The frame of a one-hand folding pruning saw carries every other piece outdoors, and 100,000 are needed a year. From the pivot in the blade's middle plane (x rearward, y up), it takes a steel channel 6.3 mm wide on an M5 screw at (0, 0), with a 9 x 3.3 mm head and an 8 mm hexagon lock nut 6.2 mm high, and on a 3 x 16 mm pin at (14, 22.4); a thumb lever 9 mm wide, rocking 15 degrees on that pin above a 7 mm spring with its foot at (32.9, 15.5), leaning 24 degrees forward; a guard 9.1 mm wide from below, on 3.5 mm screws at (58, 24) and (203, 36.5); a 23 x 9 mm badge; and a soft grip moulded over its rear. Screw and pin bring 370 N each, the blade's pull 150 N, the guard 200 N downward and the thumb 100 N, and the butt hangs on a 6 mm cord.

Glass-filled nylon, PA6-GF30, injection moulded, gives a light frame that does not rust. It is an inverted U: a groove 9.4 mm wide from below takes the guard, and a pocket from above takes channel and lever. Both are drafted by half a degree for their slides. The 18 mm head leaves cheeks of 4.3 mm.

Bosses inside the cheeks reach to 0.05 mm from the channel at screw and pin. At the screw, 370 + 150 N on 5 x 4.9 mm is 21 MPa. The nut sits in a hexagon pocket that stops it turning, inside a raised ring, and the screw's head is sunk flush. A cone locates the spring, and a ledge behind it stops the pressed lever.

Four ribs across the groove back the guard's top bar. Holes through the cheeks let the soft grip key in. The butt's teardrop eye has a 7.2 mm hole for the cord.

CAD program (CadQuery, mm):

```python
"""Handle."""

import math
import cadquery as cq

PIVOT_HOLE = 5.1
HEAD_W, HILT_W, SKIN = 18, 24, 2.5
HEAD_SLOPE = 24
HEAD = [(60, 15.8, 4), (48, 10.8, 4), (38.5, 6.6, 4), (28, 2.2, 4), (23, -0.3, 3.5), (19.5, -5, 4), (13.8, -10.5, 4), (7, -13.4, 4), (-0.5, -14.2, 4),
        (-9, -12, 4), (-17, -6.5, 4), (-24, 2, 4), (-27.2, 12, 4, "corner"), (-6, 21.4, 4), (18.5, 31.8, 4), (37, 38.5, 4), (52, 43.3, 4)]
HILT = [(80, 56.2, 10), (110, 64.2, 11), (138, 69.3, 11), (161, 70.7, 11), (184, 68.7, 11), (208, 63.2, 11), (226, 56.5, 10), (239, 50, 8), (244.5, 43, 7),
        (245.7, 35, 7), (243.3, 27, 7), (237, 19.8, 7), (225.5, 13.2, 6), (215, 10, 4.5), (210, 11.2, 3.5), (208.3, 16, 3.5), (208.2, 22.3, 4),
        (205.5, 26.7, 5), (195.5, 29.6, 7), (176, 33, 9), (153, 34.8, 9), (130, 33.1, 9), (105, 28.4, 9), (82, 21.4, 8)]
COLLAR = [(62, 13.7, 6), (53.5, 10.6, 4), (48.5, 10, 3), (45, 14, 3), (43.4, 21, 3), (46.8, 33.5, 3), (52, 44, 4), (58, 48, 6), (66, 51.5, 8)]
SEAM = [(61, 55), (48.5, 21), (57, 5)]  # between collar and grip
EYE, EYE_R, EYE_TIP, EYE_TIP_R = (231.2, 36.5), 7.2, (227.8, 31.2), 4
EYE_PROUD, EYE_RIM, EYE_STEP, EYE_WALL = 0.3, 2.1, 1, 3.6
BADGE, BADGE_L, BADGE_W, BADGE_T, BADGE_SLOPE = (27.6, 18.2), 23, 9, 0.5, 21
SLOT_HALF, SLIDE_DRAFT, DRAFT = 4.7, 0.5, 1.5  # the groove under the handle
WALL = 4  # over the groove
LINER_PLAY, LEAD_IN = 0.05, 0.5  # a side, between the liner and the bosses that hold it
BOSS_D, PIN_BOSS_D = 14.8, 7.6
NOSE_LIP = [(-32, 6.5), (-7.9, 17.3), (-8, 26), (-32, 26)]  # closes the nose's top beside the liner
BUTT_WEB_FROM, BUTT_WEB_T = (225.5, 35.5), 5.5  # behind the eye the core is only a web
RIBS, RIB_T, RIB_GAP = (100, 131, 162, 193), 2.5, 0.2  # across the groove; their ends back the guard's top bar
ROOF_ENDS = [(44.5, 36.3), (222.5, 50.8)]  # of the groove
UNDER_EYE = [(223, 26.5), (230, 26.5), (239.5, 33), (252, 33)]
UNDER_SEAT = [(29.3, 11), (33, 11), (39.7, 14.5), (40, 22), (44.2, 22.5)]  # the wall round the lever's pocket
KEYS = [(70, 33, 5), (90, 40, 5), (118, 48, 5), (152, 53, 5), (185, 50, 5), (213, 42, 5), (231, 47.5, 4)]  # x, y, d: pegs keep the bonded grip from creeping
GUARD = [(37, 6, 1.4), (46, -2.2, 24), (144, -20.2, 660), (247.5, -13.4, 11), (247.9, 27, 20), (245.7, 32.8, 1.5), (239.8, 32.8, 2), (230.3, 26.2, 2), (218, 26.2, 8),
         (211, 32, 8), (148, 47.5, 200), (62, 20.5, 20), (40.3, 15, 1.5), (40, 8, 0.5)]  # its top lies in the handle's groove
LUGS = [(58, 24), (203, 36.5)]
LUG_SEAT, LUG_WELL, LUG_SLOT = 8.2, 7.4, (4.8, 4)  # seats, wells and slots for the guard's screws, in the far cheek
PIN, PIN_D = (14, 22.4), 3
PRESS = 15  # degrees
SPRING_AT = (14.5, -1)
SPRING_D = 7
SPRING_L = 13
PEG_D, PEG_H = 5.1, 2.5
LINER_T = 1.5
LINER_GAP = 3.3
COUNTERBORE = 10.4
SCREW_SEAT = 5.7
NUT_AF = 8
NUT_SEAT = 5.6
NUT_RING_H = 3.3  # a ring on the far cheek hides the nut and the screw's tip
FAR = 100  # beyond any piece
LEVER = cq.Location((*PIN, 0), (0, 0, 1), HEAD_SLOPE)
PRESSED = LEVER * cq.Location((0, 0, 0), (0, 0, 1), -PRESS)
SPRING_FOOT = LEVER * cq.Location((SPRING_AT[0], SPRING_AT[1] - SPRING_L, 0), (1, 0, 0), -90)
GROOVE_WALL, POCKET_WALL = (cq.Plane(cq.Location((0, 0, SLOT_HALF), (1, 0, 0), way * SLIDE_DRAFT)) for way in (-1, 1))
LINER_HALF = LINER_GAP / 2 + LINER_T


def at(place, x, y):
    return (place * cq.Location((x, y, 0))).toTuple()[0][:2]


def rounded(rows):
    """An outline from rows of x, y and corner radius."""
    points, outline = [cq.Vector(*r[:2]) for r in rows], cq.Workplane()
    for k, (p, row) in enumerate(zip(points, rows)):
        r = row[2]
        a, b = (points[k - 1] - p).normalized(), (points[(k + 1) % len(rows)] - p).normalized()
        half = a.getAngle(b) / 2
        start, end = p + a * (r / math.tan(half)), p + b * (r / math.tan(half))
        crest = p + (a + b).normalized() * (r / math.sin(half) - r)
        outline = outline.lineTo(start.x, start.y) if k else outline.moveTo(start.x, start.y)
        outline = outline.threePointArc((crest.x, crest.y), (end.x, end.y))
    return outline.close()


def inset(rows, depth, roll=0):
    """Clockwise rows moved inward by depth and by that share of their roll."""
    points, moved = [cq.Vector(*r[:2]) for r in rows], []
    for k, (p, row) in enumerate(zip(points, rows)):
        a, b = (p - points[k - 1]).normalized(), (points[(k + 1) % len(rows)] - p).normalized()
        along = (a + b).normalized()
        reach = (depth + roll * row[2]) / (a.dot(along) if row[3:] else 1)
        moved.append((p.x + along.y * reach, p.y - along.x * reach, *row[2:]))
    return moved


def pillow(rows, width, fullness):
    """The upper half of a body whose edge rolls from its outline over to a flat top. Fullness: 2 an ellipse, 4 nearly square."""
    corner = next((k for k, r in enumerate(rows) if r[3:]), None)
    rows = rows[corner:] + rows[:corner] if corner else rows
    knots = [0]
    for a, b in zip(rows, rows[1:] + rows[:1]):
        knots.append(knots[-1] + math.dist(a[:2], b[:2]))
    levels = []
    for angle in range(0, 91, 10):
        c, s = math.cos(math.radians(angle)), math.sin(math.radians(angle))
        reach = (c**fullness + s**fullness) ** (-1 / fullness)
        z = width / 2 * s * reach
        points = [cq.Vector(*r[:2], z) for r in inset(rows, z * math.tan(math.radians(DRAFT)), 1 - c * reach)]
        closed = points if corner is None else points + points[:1]
        levels.append(cq.Wire.assembleEdges([cq.Edge.makeSpline(closed, periodic=corner is None, parameters=knots)]))
    return cq.Workplane(obj=cq.Solid.makeLoft(levels))


def slab(outline, wall):
    """What a slide leaves: the outline, as thick as from the middle plane to its drafted wall."""
    return outline.extrude(HILT_W).cut(cq.Workplane(wall).rect(6 * FAR, 6 * FAR).extrude(HILT_W))


def polygon(points):
    return cq.Workplane().polyline(points).close()


def core():
    """Head and the grip's core, one body."""
    rows = [(x, y, 0.75 * roll) for x, y, roll in inset(HILT + COLLAR, SKIN)[: len(HILT)]]
    side = 30
    wide = side + 2 * HEAD_W * math.tan(math.radians(DRAFT))
    relief = (
        cq.Workplane(origin=(BUTT_WEB_FROM[0] + side / 2, BUTT_WEB_FROM[1] + side / 2, BUTT_WEB_T / 2))
        .rect(side, side)
        .workplane(offset=HEAD_W)
        .rect(wide, wide)
        .loft()
    )
    return pillow(HEAD + rows, HEAD_W, 4).cut(relief)


def hilt():
    """The outside of collar and grip."""
    return pillow(HILT + COLLAR, HILT_W, 2.5)


def ahead_of_seam():
    return polygon([(0, SEAM[-1][1]), *SEAM[::-1], (0, SEAM[0][1])]).extrude(HILT_W, taper=DRAFT)


def teardrop(depth=0, z=0):
    r, tip_r = EYE_R - depth, EYE_TIP_R - depth
    heading = math.atan2(EYE_TIP[1] - EYE[1], EYE_TIP[0] - EYE[0])
    spread = math.acos((r - tip_r) / math.dist(EYE, EYE_TIP))

    def on(centre, radius, angle):
        return centre[0] + radius * math.cos(angle), centre[1] + radius * math.sin(angle)

    return (
        cq.Workplane(origin=(0, 0, z))
        .moveTo(*on(EYE, r, heading + spread))
        .threePointArc(on(EYE, r, heading + math.pi), on(EYE, r, heading - spread))
        .lineTo(*on(EYE_TIP, tip_r, heading - spread))
        .threePointArc(on(EYE_TIP, tip_r, heading), on(EYE_TIP, tip_r, heading + spread))
        .close()
    )


def eye_boss():
    return teardrop(-0.1).extrude(HILT_W / 2 + EYE_PROUD, taper=0.6)


def pocket_floor():
    """Through the middle of both bosses, then over the spring's seat and the ledge that stops the pressed pad."""
    seat = [at(LEVER, SPRING_AT[0] + side * (SPRING_D / 2 + 0.8), SPRING_AT[1] - SPRING_L) for side in (-1, 1)]
    ledge = [at(PRESSED, x, SPRING_AT[1]) for x in (23.5, 27)]
    middles = [(x + side * d / 2, y) for (x, y), d in (((0, 0), BOSS_D + 0.2), (PIN, PIN_BOSS_D + 0.2)) for side in (-1, 1)]
    return [*middles, *seat, *ledge]


def lever_pocket():
    """Open to the top"""
    floor = pocket_floor()
    outline = polygon([*floor, (floor[-1][0] + 1.3, FAR), (floor[0][0] - 1.3, FAR)])
    return slab(outline, POCKET_WALL)


def cross_ribs():
    seat = rounded(GUARD).extrude(HILT_W).translate((0, RIB_GAP, 0))
    ribs = [polygon([(x - RIB_T / 2, 20), (x + RIB_T / 2, 20), (x + RIB_T / 2 + 0.6, 70), (x - RIB_T / 2 - 0.6, 70)]) for x in RIBS]
    return [rib.extrude(HILT_W).cut(seat) for rib in ribs]


def handle_groove():
    """Open to the underside"""
    front, *shut_off = pocket_floor()[:5]
    mouth = [(UNDER_EYE[-1][0] + 2, -FAR), (NOSE_LIP[-1][0] - 3, -FAR), NOSE_LIP[-1], (front[0] + 0.5, NOSE_LIP[-1][1])]
    roof = [ROOF_ENDS[0], *(r[:2] for r in inset(HILT + COLLAR, SKIN + WALL)[:6]), ROOF_ENDS[1]]
    outline = (
        cq.Workplane()
        .spline(roof)
        .polyline([*UNDER_EYE, *mouth, (front[0] + 0.5, front[1]), *shut_off, *UNDER_SEAT], includeCurrent=True)
        .close()
    )
    groove = slab(outline, GROOVE_WALL)
    for rib in cross_ribs():
        groove = groove.cut(rib)
    return groove


def key_pegs():
    return [cq.Solid.makeCone(d / 2 - 0.15, d / 2 + 0.15, HEAD_W / 2 + 1, cq.Vector(x, y, 0)) for x, y, d in KEYS]


def bosses():
    """Inside the cheek: they hold the liner at the pivot, at the lever's pin and along the nose"""
    z = LINER_HALF + LINER_PLAY
    pads = cq.Workplane(origin=(0, 0, z)).polyline(NOSE_LIP).close().extrude(SLOT_HALF)
    for centre, d in (((0, 0), BOSS_D), (PIN, PIN_BOSS_D)):
        pads = pads.union(cq.Workplane(origin=(*centre, z)).circle(d / 2).extrude(SLOT_HALF).faces("<Z").chamfer(LEAD_IN))
    return pads


def nut_ring():
    return cq.Solid.makeCone(BOSS_D / 2 + 2, BOSS_D / 2 - 0.5, NUT_RING_H + 0.2, cq.Vector(0, 0, 0.2 - HEAD_W / 2), cq.Vector(0, 0, -1))


def screw_wells():
    """Through the grip and into the far cheek"""
    return [cq.Solid.makeCone(LUG_WELL / 2, LUG_WELL / 2 + 0.2, HILT_W / 3, cq.Vector(*lug, -LUG_SEAT), cq.Vector(0, 0, -1)) for lug in LUGS]


def make_handle():
    handle = core().union(hilt().intersect(ahead_of_seam()))
    handle = handle.cut(handle_groove().cut(bosses())).cut(lever_pocket().cut(bosses()))
    for peg in key_pegs():
        handle = handle.cut(peg)

    eye_top = HILT_W / 2 + EYE_PROUD
    opening = [teardrop(EYE_WALL), teardrop(EYE_WALL - HILT_W * math.tan(math.radians(0.5)), HILT_W)]
    rim = [teardrop(EYE_RIM + EYE_STEP * math.tan(math.radians(25)), eye_top - EYE_STEP), teardrop(EYE_RIM, eye_top)]
    handle = handle.union(eye_boss())
    for outlines in (opening, rim):
        handle = handle.cut(cq.Solid.makeLoft([outline.val() for outline in outlines]))

    handle = handle.union(handle.mirror("XY"))
    handle = handle.union(nut_ring())
    for well in screw_wells():
        handle = handle.cut(well)
    handle = handle.cut(cq.Workplane().pushPoints(LUGS).slot2D(*LUG_SLOT).extrude(-LUG_SEAT))

    spring_peg = cq.Solid.makeCone(PEG_D / 2, PEG_D / 2 - PEG_H * math.tan(math.radians(HEAD_SLOPE + 3)), PEG_H)
    handle = handle.union(spring_peg.moved(SPRING_FOOT))

    handle = handle.cut(cq.Workplane().circle(PIVOT_HOLE / 2).extrude(HEAD_W, both=True))
    bore_r, bore_h = COUNTERBORE / 2, HEAD_W / 2
    handle = handle.cut(cq.Solid.makeCone(bore_r, bore_r + bore_h * math.tan(math.radians(DRAFT)), bore_h, cq.Vector(0, 0, SCREW_SEAT)))

    # nut pocket
    nut_af = NUT_AF + 0.16
    nut_pocket = (
        cq.Workplane(origin=(0, 0, -NUT_SEAT))
        .polygon(6, nut_af / math.cos(math.pi / 6))
        .workplane(offset=-HEAD_W / 2)
        .polygon(6, (nut_af + HEAD_W * math.tan(math.radians(0.6))) / math.cos(math.pi / 6))
        .loft()
    )
    handle = handle.cut(nut_pocket)

    for side in (1, -1):
        cheek = cq.Plane((*PIN, side * HEAD_W / 2), (1, 0, 0), (0, 0, side))
        handle = cq.Workplane(cheek).newObject(handle.vals()).pushPoints([(0, 0)]).cskHole(PIN_D, PIN_D + 0.8, 82, HEAD_W / 2)

    badge = cq.Workplane(origin=(*BADGE, HEAD_W / 2)).slot2D(BADGE_L + 0.6, BADGE_W + 0.6, BADGE_SLOPE).extrude(-BADGE_T)
    return handle.cut(badge)


result = make_handle()
```
